Six per kit, 600,000 a year: a small connecting piece for a building-block scooter's steering column. Two join the column to its foot, one on each side; four form the handle.

It sits on cross-shaped axles, 4.8 mm across with 1.8 mm arms, and must grip them. At the foot there are two axles, 8.0 mm apart, one above the other. They stand out from 3.9 to 7.9 mm either side of the centre plane. On the handle two pieces sit side by side, 4.0 mm apart from centre to centre.

At the foot the piece is also the lean stop. The column tilts sideways about a pivot 8.0 mm below the lower axle. The footboard's top is 2.3 mm above that pivot and starts 4.1 mm from the centre plane. The column must lean at least 10° before the piece lands, and the landing force reaches 60 N. Hand assembly, under 50 N.

The 4.0 mm spacing on the handle sets the thickness: 3.9 mm. Two cross holes 8 mm apart, with slots of 1.78 mm at mid-length for the 1.8 mm arms, grip with up to 20 N each, so pressing on both takes about 40 N.

The outline is 15.4 x 7.4 mm with fully round ends. At the foot, the lower end comes 3.7 mm below its axle, or 4.3 mm above the pivot, with its outer edge about 8 mm from the centre plane. That edge reaches the footboard at 13.8°, beyond the 10° asked. The landing force goes into the end wall, 1.2 mm thick below the hole, with the axle just behind it.

It is ABS from a two-plate injection mould, with both holes along the draw. Pockets between the holes, 1.4 mm deep from each face, even out the sections and leave a 1.1 mm web. Each face is also recessed by 0.2 mm inside a 0.7 mm rim.

The part in CadQuery (millimetres):

```python
"""Thin link, lying flat: z runs along the axles. At the foot, y points up, and the origin is on the lower axle, 6.0 mm from the centre plane."""

from math import radians, sin, sqrt
import cadquery as cq

PITCH = 8.0
PLAY = 0.2  # a piece is this much shorter than the modules that it fills
MODULE = PITCH - PLAY
CROSS_GRIP = 0.02  # on an axle's flanks, in a closed hole: 17 to 20 N, and 7 MPa in the wall
DRAFT = 0.6
EDGE = 0.15  # radius on outer edges
BEAM_W = 7.4
LAND_D = BEAM_W  # the land round each hole, which the pockets leave
BEAM_RIM = 1.1  # beside a beam's cored pockets
LINK_T = MODULE / 2
LINK_RIM, LINK_RECESS, LINK_POCKET_DEPTH = 0.7, 0.2, 1.4
AXLE_ARM = 1.8
AXLE_FILLET = 0.3
CROSS_HOLE_D = 5.0  # clears the arms' tips


def cross(height, across, arm):
    """The section of a cross axle or hole, with every corner rounded."""
    r, a = across / 2, arm / 2
    t = sqrt(r**2 - a**2)
    section = (
        cq.Workplane("XY", origin=(0, 0, height))
        .moveTo(t, -a)
        .threePointArc((r, 0), (t, a))
        .lineTo(a, a)
        .lineTo(a, t)
        .threePointArc((0, r), (-a, t))
        .lineTo(-a, a)
        .lineTo(-t, a)
        .threePointArc((-r, 0), (-t, -a))
        .lineTo(-a, -a)
        .lineTo(-a, -t)
        .threePointArc((0, -r), (a, -t))
        .lineTo(a, -a)
        .close()
        .val()
    )
    return section.fillet2D(AXLE_FILLET, section.Vertices())


def cross_core(grip=CROSS_GRIP):
    """The room of the system's cross hole along z: it grips the flanks in the middle, and eases toward each mouth as a lead-in."""
    sections = []
    for height in (-PITCH / 2, 0, PITCH / 2):
        ease = 2 * abs(height) * sin(radians(DRAFT))
        sections.append(cross(height, CROSS_HOLE_D + ease, AXLE_ARM - grip + ease))
    return cq.Workplane(obj=cq.Solid.makeLoft(sections, True))


def beam_outline(width):
    """The link's outline on its bottom face."""
    return cq.Workplane("XY", origin=(0, PITCH / 2, -LINK_T / 2)).slot2D(PITCH + width, width, 90)


def beam_pocket():
    """Cores the link between its holes, from the bottom face."""
    outline = (
        cq.Sketch()
        .rect(BEAM_W - 2 * BEAM_RIM, PITCH)
        .push([(0, -PITCH / 2), (0, PITCH / 2)])
        .circle(LAND_D / 2, mode="s")
        .reset()
        .vertices()
        .fillet(EDGE)
    )
    return (
        cq.Workplane("XY", origin=(0, PITCH / 2, -LINK_T / 2))
        .placeSketch(outline)
        .extrude(LINK_POCKET_DEPTH, taper=DRAFT)
    )


LINK_HOLES = [(0, 0), (0, PITCH)]

link = beam_outline(BEAM_W).extrude(LINK_T, taper=DRAFT)
link = link.faces("<Z or >Z").edges().fillet(EDGE)

pocket = beam_pocket()
recess = beam_outline(BEAM_W - 2 * LINK_RIM).extrude(LINK_RECESS)
for tool in (pocket, recess):
    link = link.cut(tool).cut(tool.mirror("XY"))

for x, y in LINK_HOLES:
    link = link.cut(cross_core().translate((x, y, 0)))

result = link
```
